Needed: 200,000 spacers a year, four to a battery, all alike if possible. Two lie across the top of a 40 mm wide circuit board and hold a 36.5 mm wide film 2 mm above it, clear of the parts; they carry two cells weighing 88 g together, through shocks of 30 g. The other two lie along the centre line under the board, in a run 80 mm long that is free but for two sensor leads, spanning 3 mm near its middle, and hold a second film 2 mm down, clear of solder tails that project 1.6 mm. That lower film bows across the board on a 101 mm radius. Both faces of each spacer must bond, and the material must be flame-retardant.

One shape can serve all four places, since both gaps are 2 mm. Adhesive-faced foam, die cut from roll, bonds without a separate glue step and takes up small errors in height.

The pad is 34 x 8 x 2 mm with 1 mm corners. Across the board, 34 mm fits under the 36.5 mm film; lengthwise, two pads use 68 of the 80 mm below and leave a gap between them for the leads. The 8 mm width suits the bowed film, which rises only 4² / (2 x 101) = 0.08 mm at the pad's edges.

In a 30 g shock the cells press with 0.088 x 9.81 x 30 = 26 N on two pads, or 0.05 MPa if spread evenly. A firm grade, rated 0.25 MPa at 25% compression, should then give about 0.1 mm.

The part in FreeCAD (millimetres):

```python
"""Foam pad. Adhesive foam that holds liner and cells clear of the board's parts, and the under sheet clear of its tails."""

import FreeCAD as App
import Part
from FreeCAD import Vector

PAD_W = 34
PAD_L = 8
PAD_T = 2
PAD_R = 1

pad = Part.makeBox(PAD_W, PAD_L, PAD_T, Vector(-PAD_W / 2, -PAD_L / 2, 0))
upright_edges = [
    e for e in pad.Edges
    if abs(e.Vertexes[0].Z - e.Vertexes[-1].Z) > PAD_T / 2
]
result = pad.makeFillet(PAD_R, upright_edges)

Part.show(result)
```
